When our pool cleaner is lifted out, the water in its tub must run out through two drains in the floor. While the pump runs, the same drains must stay shut. Please design the one-way closure.

Datum: the drain's centre on the seat's lower face, z up. The seat is a flat ASA disc 2.5 mm thick. Its openings lie between 9 and 27 mm diameter, crossed by six spokes 1.8 mm wide, and its hub has a 3 mm through hole. Below, a recess 34 mm across opens downward. Above lies filter cloth with a 6 mm hole in the middle; the tub is open above during fitting.

The pump's suction is at most 1.4 kPa. The valve should open under a few millimetres of water. It sits in chlorinated water. We need 120,000 a year.

The closure has to seal on very little pressure and open on even less, so I choose a thin umbrella in silicone, pressed in a mould. It needs no spring or hinge.

- The disc is 31 mm across, 2 mm beyond the openings all round, and leaves 1.5 mm to the recess wall so the rim can fold down.
- It is 0.8 mm thick. A narrow lip at the rim stands 0.2 mm proud, so the disc touches there first and rests with a slight preload.
- The openings total about 412 mm². At 1.4 kPa the suction pulls the disc shut with 0.6 N.
- The 3 mm stem fills the hub's hole. A 4.4 mm bead above the seat holds it; its tapered top leads into the hole, and a tail 2 mm across is for pulling it through from above. The tail is moulded up to z = 20.5: when the taper jams in the hole, 16.2 mm of the valve lies beyond the seat's lower face, and the seat hides 2.5 mm of it, so almost 14 mm is left to grip. A tail that ends at z = 8.5 leaves only 1.7 mm, too little to pull by. Once the bead is through, the tail is cut back to z = 8.5.

The opening head depends on the silicone's hardness and has to be tested.

CAD program (FreeCAD, mm):

```python
"""Drain valve. Umbrella valve under a drain's seat, which lies on z = 0. Its rim presses on the seat, suction keeps it shut, and a few mm of water inside fold it open"""

import FreeCAD as App
import Part
from FreeCAD import Vector

DRAIN_T = 2.5
VALVE_D = 31
VALVE_T = 0.8
VALVE_STEM_D = 3


def revolved(profile):
    points = [Vector(x, 0, z) for x, z in profile]
    face = Part.Face(Part.makePolygon(points + points[:1]))
    return Part.makeSolid(face.revolve(Vector(0, 0, 0), Vector(0, 0, 1), 360))


r, stem = VALVE_D / 2, VALVE_STEM_D / 2
disc = [(0, -VALVE_T), (r, -VALVE_T), (r, 0.2), (r - 0.8, 0.2), (r - 1.2, 0), (stem, 0)]

result = revolved([*disc, (stem, DRAIN_T), (stem + 0.7, DRAIN_T), (stem + 0.7, DRAIN_T + 0.5), (stem - 0.4, DRAIN_T + 2.5), (stem - 0.5, DRAIN_T + 18), (0, DRAIN_T + 18)])  # the long tail pulls the bead through the seat, and is then cut back to DRAIN_T + 6
Part.show(result)
```
